Top plate of a swivelling two-wheel drive unit in a towing vehicle. Origin on the swivel's axis, x across, y along.

1. Side plates (x ±90 to ±96) and end plates (y ±139 to ±143) are welded under it.
2. On top are welded two rocker lugs, 30 wide, at y ±36.3 to ±48.3, and two stop lugs at x ±12 to ±24, y 69 to 99. One rocker lug can press down with 1.6 kN.
3. A flange of 76 mm hangs 2 mm above the middle and lands on the plate when it tilts.
4. Cables rise through the middle, in a grommet for a 30 mm hole.
5. Chains run below at x ±111. Their 14 mm wide guards screw up with M4 at (111, 136), (111, −79), (−111, −136) and (−111, 79).
6. A spanner must reach bolt heads below (100, 53) and (−100, −53).
7. Everything stays within a radius of 190. Beside the plate run the tyres, which turn with the unit: their inner faces are at x ±120, and they rise above the plate.

300 a year.

All that is welded or screwed to it meets it on level faces, so a flat plate does it: S235, 6 mm, laser-cut. Its M4 threads for the guards are tapped after welding, and the frame is then zinc plated.

It is 236 wide, so that it covers the chains and the full 14 mm of their guards, which leaves 2 mm to each tyre, and 286 long, flush with the end plates. Corners of radius 11 keep it within 181 mm of the axis.

Two slots, 70 × 8, lie over the bolt heads and let a flat spanner in from above. The middle is pierced only by the 30 mm cable hole, so the flange finds solid plate at its rim. Four windows of 44 × 64 between the lugs and the side plates take out half a kilogram, and leave the lugs on uncut metal.

The model, in CadQuery:

```python
"""Drive frame top. It roofs both chains; a spanner reaches the gearheads' inner bolts through the two slots."""

import math
import cadquery as cq

T6 = 6
FRAME_IN = 180
FRAME_L = 286
FRAME_OUT = FRAME_IN / 2 + T6
CHAIN_X = 111
MOTOR_OFFSET = 90
MOTOR_PCD = 104
MOTOR_BOLTS = MOTOR_PCD / math.sqrt(2)
CASE_W = 14
CASE_ENDS = (-68, 125)
CASE_SCREW = 11
FRAME_HOLE = 30


def grid(across, along):
    """The four corners of a hole pattern."""
    return [(sx * across / 2, sy * along / 2) for sx in (1, -1) for sy in (-1, 1)]


CASE_SCREWS = (CASE_ENDS[0] - CASE_SCREW, CASE_ENDS[1] + CASE_SCREW)

windows = (
    cq.Workplane("XY")
    .pushPoints(grid(116, 180))
    .rect(44, 64)
    .extrude(T6)
    .edges("|Z")
    .fillet(10)
)

top = (
    cq.Workplane("XY")
    .box(2 * CHAIN_X + CASE_W, FRAME_L, T6, centered=(True, True, False))
    .edges("|Z")
    .fillet(11)
    .cut(windows)
    .faces(">Z")
    .workplane(origin=(0, 0, 0))
    .hole(FRAME_HOLE)
    .pushPoints([(s * (FRAME_OUT + 4), s * (MOTOR_OFFSET - MOTOR_BOLTS / 2)) for s in (1, -1)])
    .slot2D(70, 8, 90)
    .cutThruAll()
    .pushPoints([(s * CHAIN_X, s * y) for s in (1, -1) for y in CASE_SCREWS])
    .hole(4)
)

result = top
```
